- Takes torque from a bevel wheel and drives a helical wheel, inside an oil-filled gearbox.
- Datum: middle of the case, along the shaft.
- Bearings: 45 mm bore, 38.25 mm wide, inner faces at ±92 mm.
- Bevel wheel: 55 mm bore, from +29 to +82, with a 16 × 10 × 45 key. It is pressed against a shoulder at +29; a spacer fills +82 to +92.
- Driven wheel: 61 teeth, module 4, left-hand helix of 12.84°, 60 mm wide, centred at −52 on an axis 160 mm away.
- The pinion that drives it has 17 teeth.
- Load: 750 Nm, either direction; 21.5 kN at the teeth.
- Make 300 a year.

First question: separate pinion or one piece? The tooth roots lie at a radius of 31.1 mm. A pinion bored for a 55 mm seat would have 3.6 mm of wall, less than the 4.3 mm keyway in it. So the teeth are cut in the shaft.

20MnCr5 gives hard teeth over a tough core. The shaft is turned, hobbed, case-hardened and then ground on its seats and flanks. Beside the teeth it is 61.5 mm across, just under the 62.1 mm root circle, so the hob runs out freely. It is hobbed and ground between centres, which would find no seat in plain ends: each end has a 60° centre hole, 8 mm across at the mouth. A 4 mm pilot hole, 8 mm deep, keeps the tip of the machine's centre clear, as the cone alone would come to a point at 6.9 mm.

The pinion is 66 mm wide and overlaps its wheel by 3 mm at each end. The wheel seat is ground to 55.07 mm for a press fit, with a taper at its end to lead the wheel on. With the 6 mm keyway taken off, a 49 mm core carries 750 Nm at about 32 N/mm².

The model, in CadQuery:

```python
"""First pinion shaft."""

import math
import cadquery as cq

FIRST_X = 132
SECOND_X = FIRST_X + 160
OUTPUT_X = SECOND_X + 200
BEARING_BORE, BEARING_WIDTH = 45, 38.25  # 32309
CONE_Y = 92  # backs of the cones
PRESSURE_ANGLE, SHIFT = 20, 0.3  # pinions are shifted out and wheels in
GROUND_BACKLASH = 0.22
PINION, WHEEL = 17, 61  # teeth of both helical stages
SECOND_MODULE, SECOND_FACE, SECOND_Y = 4, 60, -52
FINAL_MODULE = 5
SECOND_HAND = 1
PINION_EXTRA = 6  # pinions are so much wider than their wheels
HELIX = math.degrees(math.acos((PINION + WHEEL) * FINAL_MODULE / 2 / (OUTPUT_X - SECOND_X)))
BEVEL_WEB_Y, HUB_Y = 29, 82
BEVEL_SEAT = 55
BEVEL_FIT = 0.07  # interference in the hub, which carries the rated torque without the key
CONE_FIT = 0.02
KEY_FIT = 0.03
HUB_LEAD = (0.5, 3)  # height and length of the taper that leads a wheel onto its seat
BEVEL_KEY = (16, 10, 45, 6)  # width, height, length and depth in the shaft
KEY_CORNER = 0.5
CENTRE = (4, 8, 60, 8)  # pilot, mouth, angle and depth of the centre holes: the shaft is hobbed and ground between them


def tooth_gap(radius, width, depth, height, corner, pressure=PRESSURE_ANGLE, helix=0):
    """(radius, angle) along one side of the gap that a rack's tooth generates, from the root up. The tooth is `width`
    wide at the pitch line, reaches `depth` below it and `height` above it, and has its tip rounded by `corner`."""
    alpha, stretch = math.radians(pressure), 1 / math.cos(math.radians(helix))
    u, v = width / 2 + (corner - depth) * math.tan(alpha) - corner / math.cos(alpha), corner - depth
    rack = [(u + corner * math.cos(a), v - corner * math.sin(a), a) for a in (alpha + (math.pi / 2 - alpha) * f for f in (1, 0.5, 0.25, 0.1))]
    low = v - corner * math.sin(alpha)
    rack += [(width / 2 + h * math.tan(alpha), h, alpha) for h in (low + (height - low) * k / 7 for k in range(8))]
    side = []
    for across, h, normal in rack:
        contact = -h / math.tan(normal) / stretch  # where the normal passes through the pitch point
        side.append((math.hypot(contact, radius + h), math.atan2(contact, radius + h) + (across * stretch - contact) / radius))
    return side


def pitch_radius(module, teeth):
    return module * teeth / 2 / math.cos(math.radians(HELIX))


def tip_radius(module, teeth):
    return pitch_radius(module, teeth) + module * (1 + SHIFT)


def helical_gaps(module, teeth, hand, middle, width):
    """The gaps of a helical pinion about z, one of them on +x at `middle`; hand 1 is right."""
    radius = pitch_radius(module, teeth)
    gap = module * (math.pi / 2 - 2 * SHIFT * math.tan(math.radians(PRESSURE_ANGLE))) + GROUND_BACKLASH
    side = tooth_gap(radius, gap, module * (1.25 - SHIFT), module * (1.3 + SHIFT), 0.3 * module, helix=HELIX)
    twist = hand * (width + 2) * math.tan(math.radians(HELIX)) / radius
    left, right = [[(r * math.cos(way * a - twist / 2), r * math.sin(way * a - twist / 2)) for r, a in side] for way in (-1, 1)]
    one = (
        cq.Workplane("XY", origin=(0, 0, middle - width / 2 - 1))
        .spline(left)
        .lineTo(*right[-1])
        .spline(right[::-1])
        .close()
        .twistExtrude(width + 2, math.degrees(twist))
        .val()
    )
    return cq.Workplane("XY").newObject(
        [one.moved(cq.Location((0, 0, 0), (0, 0, 1), 360 * k / teeth)) for k in range(teeth)]
    )


LEADS = {BEVEL_SEAT + BEVEL_FIT: HUB_LEAD}


def stepped(start, steps):
    """The section of a shaft along z from its (diameter, end) steps: edges chamfered, shoulders rounded."""
    section, z0 = cq.Workplane("XZ").moveTo(0, start), start
    for k, (d, z1) in enumerate(steps):
        before, after = steps[k - 1][0] if k else 0, steps[k + 1][0] if k + 1 < len(steps) else 0
        for other, z, way in ((before, z0, 1), (after, z1, -1)):
            if other > d:
                r = min(1, (other - d) / 6)
                m = r * (1 - math.sqrt(0.5))
                first, middle, last = [(d / 2 + r, z), (d / 2 + m, z + way * m), (d / 2, z + way * r)][::way]
                section = section.lineTo(*first).threePointArc(middle, last)
            else:
                high, long = LEADS.get(d, (1.5, 1.5) if d - other > 14 else (0.5, 0.5))
                first, last = [(d / 2 - high, z), (d / 2, z + way * long)][::way]
                section = section.lineTo(*first).lineTo(*last)
        z0 = z1
    return section.lineTo(0, z0).close()


def keyway_of(key, diameter, middle):
    """A keyway on the +x side of a shaft."""
    width, height, length, depth = key
    floor = cq.Plane(origin=(diameter / 2 - depth, 0, middle), xDir=(0, 0, 1), normal=(1, 0, 0))
    return (
        cq.Workplane(floor)
        .slot2D(length, width - KEY_FIT)
        .extrude(height)
        .faces("<X")
        .edges()
        .fillet(KEY_CORNER)
    )


SECOND_ENDS = [SECOND_Y + way * (SECOND_FACE + PINION_EXTRA) / 2 for way in (-1, 1)]
FIRST_STEPS = [(BEARING_BORE + CONE_FIT, -CONE_Y), (61.5, SECOND_ENDS[0]), (2 * tip_radius(SECOND_MODULE, PINION), SECOND_ENDS[1]), (61.5, BEVEL_WEB_Y),
               (BEVEL_SEAT + BEVEL_FIT, HUB_Y - 2), (BEARING_BORE + CONE_FIT, CONE_Y + BEARING_WIDTH + 2)]
gaps = helical_gaps(SECOND_MODULE, PINION, SECOND_HAND, SECOND_Y, SECOND_FACE + PINION_EXTRA)
keyway = keyway_of(BEVEL_KEY, BEVEL_SEAT, (BEVEL_WEB_Y + HUB_Y) / 2 - 1)

result = (
    stepped(-FIRST_STEPS[-1][1], FIRST_STEPS)
    .revolve(360, (0, 0, 0), (0, 1, 0))
    .cut(gaps)
    .cut(keyway)
    .faces(">Z").workplane().cskHole(*CENTRE)
    .faces("<Z").workplane().cskHole(*CENTRE)
)
```
